- Keeps two ball bearings apart inside a toothed belt idler.
- Datum: inner face of the first bearing.
- Bearings: type 695, 5 x 13 x 4; inner ring 7.6 across. Their outer rings sit against shoulders in the idler that are 10 apart.
- Pin through both bearings: 4.99 across.
- Idler bore between the shoulders: 11.5, turning at up to 500 rpm round the standing pin.
- The belt loads the idler with 126 N across the pin at rest and up to 252 N at the motor's peak pull, which the bearings carry. Along the pin there is only the light touch of a retaining clip.
- Need: 1,200 a year.

The inner rings must stand as far apart as the outer ones, so the length is 10, the distance between the idler's shoulders. A shorter spacer would let the inner rings be pushed together and load the balls sideways.

The outside is 7. It bears only on the 7.6 inner rings and stays 2.25 clear of the turning bore. The 5.1 bore slides over the pin and leaves a wall of 0.95.

No belt load passes through the spacer, so aluminium 6061 is strong enough. It is turned and drilled from bar, parted off a little long and faced to length, because the length is the only size that matters closely.

CAD program (OpenSCAD, mm):

```openscad
// Idler spacer.

$fn = 96;

IDLER_L = 18;
BEARING_W = 4;

SPACER_D = 7;
SPACER_BORE = 5.1;
SPACER_L = IDLER_L - 2 * BEARING_W;  // between the bearings' inner rings

eps = 0.01;

difference() {
    cylinder(d = SPACER_D, h = SPACER_L);
    translate([0, 0, -eps])
        cylinder(d = SPACER_BORE, h = SPACER_L + 2 * eps);
}
```
